The computers of a driverless tractor stand in a steel cabinet inside an open-sided cab, where rain blows in. This part closes the cabinet's top opening. The rim round that opening measures 580 × 660 mm outside, is 18 mm wide and carries a seal of solid EPDM rubber 3 mm thick, to be squeezed to 2.5 mm. It has twelve M5 threads on its middle line: from the lid's centre, at ±94 and ±281 mm along the short side and ±107 and ±321 mm along the long one. Fitters take the lid off for service and handle it by its edges. The shop needs 20 a year and has no press tools.

Rain and regular removal are the two demands. A flat lid can meet both, provided that the seal is soft: it lies on a flat rim, and a folded edge, though stiffer, would add corners to weld. The lid therefore has the rim's own outline, 580 × 660 mm, with 2 mm corner radii.

The sheet is DC01, 3 mm thick. Between two screws the lid alone has to hold the seal down, and stiffness grows with the cube of thickness. So 3 mm is about 3.4 times as stiff as 2 mm and still lifts off by hand, at 9 kg.

That is not enough for a seal of solid rubber. To squeeze it by a sixth takes at least 0.5 MPa, or 9 N on each millimetre of the 18 mm rim. Over the 214 mm between screws this load would bow a 50 mm strip along the lid's edge by 9 × 214⁴ / (384 × 210,000 × 112.5) = 2 mm, four times the squeeze, and rain would get in. The seal's designer is therefore asked for soft closed-cell EPDM foam instead, also 3 mm thick, that yields as far at 0.03 MPa. The bow is then about 0.1 mm. But such foam pushes back with only 0.03 × 18 × 214 = 116 N at each screw, and an M5 screw tightened to a mere 2 N m pulls with about 2,000 N and would crush it. So the same designer is asked for a 10 mm hole in the foam at each screw and, standing in it, a steel spacer, 10 mm across, 2.5 mm thick and with a 5.5 mm hole. It stops the lid at the right squeeze and leaves 4 mm of foam on either side. The lid is drawn to suit: it lies flat on the spacers, and its holes are as wide as theirs.

Twelve 5.5 mm holes match the rim's threads, and the extra half millimetre lets every M5 screw start. Those threads open into the cabinet, so each screw goes in with thread locker, renewed at every service, to keep water from following it down. The laser cuts outline and holes together. The edges are broken because hands hold them, and powder coating follows.

The part in build123d (millimetres):

```python
"""Cabinet lid."""

from build123d import *

CABINET = (580, 660, 738)
RIM_W = 18
COVER_T = 3
QUARTER = 6.35  # 1/4-20 UNC
CLEAR = {3: 3.4, 4: 4.5, 5: 5.5, 6: 6.6, QUARTER: 7, 8: 9, 10: 11, 12: 13.5, 16: 17.5, 20: 22}
UNDER = (Align.CENTER, Align.CENTER, Align.MAX)
CUT = Mode.SUBTRACT
HERE = Location()


def over(places, holes=(HERE,), lift=0):
    """The holes of a piece, at each of its places, lifted along their axes."""
    return [place * hole * Pos(0, 0, lift) for place in places for hole in holes]


def bore(places, d, depth):
    if places:
        with Locations(*places):
            Cylinder(d / 2, depth, align=UNDER, mode=CUT)


RIM_HOLES = [Pos(a * (CABINET[0] - RIM_W) / 6, b * (CABINET[1] - RIM_W) / 6, 0) for a in (-3, -1, 1, 3) for b in (-3, -1, 1, 3) if 3 in (abs(a), abs(b))]
size = CABINET[:2]
t = COVER_T
holes = RIM_HOLES
d = CLEAR[5]
border = 0

with BuildPart() as part:
    with BuildSketch():
        RectangleRounded(*size, 2)
        if border:
            RectangleRounded(size[0] - 2 * border, size[1] - 2 * border, 6, mode=CUT)
    extrude(amount=t)
    bore(over(holes, lift=t), d, t)

result = part.part
```
